Each of our eight pipetting probes hangs on a vertical bar that a pinion moves up and down. The probes stand as close as 9 mm, and the slot for the bar is only 5.8 mm wide. A 1.6 mm liquid tube has to run down inside the bar.

Heights are from the bar's lower end with the probe fully up. Two plastic guides, cut to suit your section, hold the bar from 26 to 32 mm and from 164 to 170 mm. The pinion has 18 teeth of module 1. Its axis is 13 mm from the bar's, at 58, 81, 104 or 127 mm depending on the probe; one bar should suit all. It travels 250 mm down and 9 mm up. A sensor housing takes the lowest 17 mm, and a 2 mm locking point enters at 8.5 mm, on four probes from the pinion's side and on the other four from the side away from it.

The lift force is 25 N, 60 N at peak. 1,600 a year.

A hollow bar with a narrow rib for the teeth is what an extrusion gives cheaply at 1,600 a year. The section is 5.5 × 10 mm in 6063-T6 with a 3.3 mm bore for the tube, which leaves 1.1 mm of wall at the flanks and under the tooth gaps.

The upper guide ends at 170 mm and the bar drops 250 mm, so it must be at least 420 mm long. I make it 422 mm. The teeth run from about 32 to 399 mm, which covers all four pinion heights over the full travel.

The rack is only 3.9 mm wide, with a 0.8 mm shoulder on each side. Flanks, back and shoulders are the running faces, so the guides never touch the teeth. After the rack is cut these faces are ground straight and to size, then hard anodised, because bare aluminium would wear. At 60 N the teeth see roughly 37 MPa.

A 2.05 mm cross hole, 8.5 mm up, goes right through and takes the locking point from either side.

The part in CadQuery (millimetres):

```python
"""Probe bar.

x = y = 0 on the bar's axis, z up, teeth toward +y. The bar's lower end, from which the brief counts heights, lies at z = 586.
"""

import math
import cadquery as cq

DOG = (2, 1.5)  # the point of an M3 set screw, ISO 4028
MODULE = 1
BACKLASH = 0.1
BAR, BAR_Z, BAR_BORE, BAR_TEETH, BAR_PIN_Z = (5.5, 10), (586, 1008), 3.3, (618, 985), 594.5
BAR_SHOULDER = (0.8, 2.5)
SHAFT_Z = 644


def gap_places(module, span, mesh):
    """The middles of a rack's gaps within a span; one of them lies at mesh."""
    step = math.pi * module
    return [mesh + k * step for k in range(math.ceil((span[0] - mesh) / step), math.floor((span[1] - mesh) / step) + 1)]


def rack_gaps(module, pitch_line, places, width):
    """The gaps of a rack that runs along z, with its teeth toward +y."""
    wide = lambda depth: math.pi * module / 4 + BACKLASH * module / 2 - depth * math.tan(math.radians(20))
    corners = [
        (pitch_line - depth, k * wide(depth))
        for depth, k in ((-1.2 * module, -1), (1.25 * module, -1), (1.25 * module, 1), (-1.2 * module, 1))
    ]
    gaps = cq.Workplane("YZ")
    for z in places:
        gaps = gaps.polyline([(u, z + v) for u, v in corners]).close()
    return gaps.extrude(width, both=True)


def bar_corners():
    """The bar's section, with the shoulders beside the rack."""
    flank, shoulder, rack = BAR[0] / 2, BAR_SHOULDER[1], BAR[0] / 2 - BAR_SHOULDER[0]
    half = [(flank, -BAR[1] / 2), (flank, shoulder), (rack, shoulder), (rack, BAR[1] / 2)]
    return half + [(-x, y) for x, y in reversed(half)]


BAR_GAPS = gap_places(MODULE, BAR_TEETH, SHAFT_Z)

bar = (
    cq.Workplane("XY", origin=(0, 0, BAR_Z[0]))
    .polyline(bar_corners())
    .close()
    .moveTo(0, 0)
    .circle(BAR_BORE / 2)
    .extrude(BAR_Z[1] - BAR_Z[0])
)
bar = bar.cut(rack_gaps(MODULE, BAR[1] / 2 - MODULE, BAR_GAPS, BAR[0]))

# for the point of the sensor housing's screw
pin_hole = cq.Workplane("XZ", origin=(0, 0, BAR_PIN_Z)).circle((DOG[0] + 0.05) / 2).extrude(BAR[1], both=True)

result = bar.cut(pin_hole)
```
